An operator pulls a carriage by a long hairpin handle of 20 mm stainless tube. Its two legs lie side by side against the back of a 10 mm aluminium plate. This part holds both legs to the plate.

From the plate's face and the midpoint between the legs:
- tube axes at 30 mm to each side, 10 mm off the plate;
- M6 tapped holes in the plate at 47 mm to each side.

There are two such places, 145 mm apart along the tubes. A pull of 100 N at the handle's end, 746 mm beyond the outer place, lifts the tubes off the plate there with about 615 N. The tubes mustn't creep or turn, and they must come off for repair. Indoors, with splashes. 50 pieces a year.

Both tubes already rest on the plate, so one bridge over the pair can press them down. I mill it from a 6061-T6 block and anodise it; 50 a year wouldn't repay an extrusion die.

The block is 114 mm long, 15 thick and reaches 36 mm from the plate. Two U-shaped channels, 20.5 mm wide and 19.5 deep, take the tubes. The foot stops 0.5 mm short of the plate, so the screws squeeze the tubes and not the block. The channels need their 0.5 mm of play: a 20 mm tube may measure 20.3, and a block with 20 mm channels wouldn't go over it.

Above the tubes 16 mm of metal remains. With half of 615 N on each tube, 17 mm from its screw, the pull's bending is 308 x 17 / 640 = 8 MPa. The screws bend the bridge far more, as its foot never lands. Tightened dry to 4 N m, each presses with about 4000 / (0.2 x 6) = 3300 N, over ten times the pull on its tube, and makes 3300 x 17 / 640 = 88 MPa; 6061-T6 yields at about 275. The 10 N m usual for M6 would make about 220 MPa, and more on oiled threads, so the drawing, which still gives no torque, must call for 4 N m. The 6.6 mm screw holes are drilled across in a jig, 94 mm apart, and leave 3.45 mm of wall to the channels.

The model, in CadQuery:

```python
"""Handle clamp."""

import cadquery as cq

CLEAR = {3: 3.4, 4: 4.5, 5: 5.5, 6: 6.6, 8: 9, 12: 13}  # clearance holes by thread


def both(size, about=0):
    return (about - size / 2, about + size / 2)


HANDLE_D = 20
HANDLE_R = 30
HANDLE_CLAMP_L = 114
HANDLE_CLAMP_H = 36
HANDLE_CLAMP_PITCH = 94
CLAMP_T, CLAMP_GAP = 15, 0.5
CLAMP_PLAY = 0.5  # across each channel, as a 20 mm tube may measure 20.3

# y = 0 is the carriage plate; the gap lets the screws squeeze the tubes
clamp = (
    cq.Workplane("XY", origin=(0, CLAMP_GAP, 0))
    .box(HANDLE_CLAMP_L, HANDLE_CLAMP_H - CLAMP_GAP, CLAMP_T, centered=(True, False, False))
    .faces(">Z")
    .workplane(origin=(0, 0, CLAMP_T))
    .pushPoints([(-HANDLE_R, 0), (HANDLE_R, 0)])
    .slot2D(2 * HANDLE_D, HANDLE_D + CLAMP_PLAY, 90)
    .cutThruAll()
    .faces(">Y")
    .workplane(origin=(0, HANDLE_CLAMP_H, CLAMP_T / 2))
    .pushPoints([(x, 0) for x in both(HANDLE_CLAMP_PITCH)])
    .hole(CLEAR[6])
)

result = clamp
```
